A centrifuge's motor pokes up through an opening in the floor of the rotor chamber. Something must close the gap between them against spilt samples while the motor sways on its rubber mounts.
- Datum: spindle axis, z = 0 on the chamber's floor, mm.
- Chamber side: an upright collar round the opening, 110 outside diameter, 10 high, with a 1.5 radius at its root.
- Motor side: body 80 in diameter, top face at z 40; above it a boss 40 in diameter, up to z 46. The shaft turns inside the boss.
- Turning parts to keep clear of: the rotor's hollow, radius 62 at z 27 narrowing to 56 at z 89, and the drive's underside at z 53.
- It must pass little of the motor's shaking to the chamber.
- A technician removes and refits it from above, without adhesive.
- Water, 70% ethanol, 2 to 35 °C.
- Quantity: 2,000 a year.

Rubber can follow the sway and seal at both ends by its own stretch, so nothing needs clamping or gluing. EPDM stands water and ethanol, and the boot is press-moulded in one piece.

The skirt's bore is 108.4 mm for the 110 mm collar, a stretch of 0.8 / 54.2 = 1.5%. It starts 1.5 mm above the floor, so it sits on the straight part of the collar and not on the root's radius. The neck is 37.9 mm for the 40 mm boss and stretches 1.05 / 18.95 = 5.5%; it grips over only 4.5 mm of height.

Between them a cone of rubber, 2 to 2.5 mm thick, slopes from the collar up to the motor's top edge. It bends as the motor moves and sheds liquid outward into the chamber. From its top a level ring, 2 mm thick, runs in to the neck, 1 mm above the motor's top face. Drops can stay on this ring until someone wipes them off.

The boot ends at z 45.5, which leaves 7.5 mm below the turning drive. The foot of the turning rotor clears it by about 9 mm.

CAD program (build123d, mm):

```python
"""Motor boot, about the spindle axis. Here z = 0 is 85 mm below the chamber's floor."""

from build123d import *

WALL = 3
INSIDE_R = WALL / 2  # the radius at the collar's root
Z_BASE = 20
THICK = 3
Z_FLOOR = 82
COLLAR_R, COLLAR_H = 55, 10
BASE_T = 2
Z_TRAY = Z_BASE + BASE_T
MOUNT_H = 20
MOUNT_POST_H = 25
Z_MOTOR = Z_TRAY + MOUNT_POST_H + MOUNT_H + THICK
MOTOR_D = 80
MOTOR_H = 55
BOSS_D = 40
BOSS_H = 6


def turned(*points):
    """A solid of revolution about z from (r, z) corners."""
    with BuildPart() as body:
        with BuildSketch(Plane.XZ):
            Polygon(*points, align=None)
        revolve(axis=Axis.Z)
    return body.part


def boot_profile(t):
    """The boot's face that lies t outside its inner one, or 1.25 t at the skirt and neck; its corners run from the skirt to the neck."""
    low, top = Z_FLOOR + WALL, Z_MOTOR + MOTOR_H + 1
    skirt, shoulder, neck = COLLAR_R - 0.8 + 1.25 * t, MOTOR_D / 2 + 1 + 0.6 * t, BOSS_D / 2 - 1.05 + 1.25 * t
    return [(skirt, low + INSIDE_R), (skirt, low + COLLAR_H + 6 + 0.3 * t), (shoulder, top + t), (neck, top + t), (neck, top + BOSS_H - 1.5)]


result = turned(*boot_profile(2), *reversed(boot_profile(0)))
```
